The two steel arms that lift a sweeper's bin stand with their inner faces 750 mm apart and must stay parallel as they swing. A pair of these parts, one above the other, ties them together and also carries the machine's rear cover, a steel sheet held by three M6 screws per part, at the middle and 300 mm to each side. The two parts' centrelines are 104 mm apart, and the cover hangs down to 450 mm below the lower one. Somebody may lean on the cover with 500 N. It is outdoor work, at 300 pieces a year.

A tie that also resists twisting should be a closed section, so I take 40 × 40 × 3 square tube, sawn to 750 mm and welded between the arms. It is S355, as the arms are.

The flat rear face is a ready seat for the cover. A 3 mm wall holds only three turns of an M6 thread, so three 9 mm holes take rivet nuts, set after powder coating. They go through that one wall only.

The worst place to lean is the cover's lower edge. The cover then pries against the upper tube, and the lower one takes 500 × (450 + 104) / 104 = 2660 N. If all of that acts at its middle, the moment is 2660 × 750 / 4 = 499 N m. Even at the middle hole that is about 121 MPa, a third of the 355 MPa at which S355 yields.

The model, in build123d:

```python
"""Arm tube."""

from build123d import *

NUT_HOLE = {4: 6, 5: 7, 6: 9, 8: 11}
TUBE, TUBE_WALL, TUBE_R = 40, 3, 4
ARM_Y = 375
GATE_SCREW_Y = (-300, 0, 300)
BASE = (Align.CENTER, Align.CENTER, Align.MIN)
CUT = Mode.SUBTRACT
FORE = (-1, 0, 0)


def rods(d, spots, way, length, mode=Mode.ADD):
    with Locations(*[Plane(spot, z_dir=way) for spot in spots]):
        Cylinder(d / 2, length, align=BASE, mode=mode)


def holes(d, spots, way, depth):
    """A hole at a thread's own diameter is tapped."""
    rods(d, spots, way, depth, CUT)


def tube_section(plane, size=TUBE, wall=TUBE_WALL):
    with BuildSketch(plane) as section:
        RectangleRounded(size, size, TUBE_R)
        RectangleRounded(size - 2 * wall, size - 2 * wall, TUBE_R - wall, mode=CUT)
    return section.sketch


with BuildPart() as tube:
    extrude(tube_section(Plane.XZ), ARM_Y, both=True)
    holes(NUT_HOLE[6], [(TUBE / 2, y, 0) for y in GATE_SCREW_Y], FORE, TUBE_WALL)

result = tube.part
```
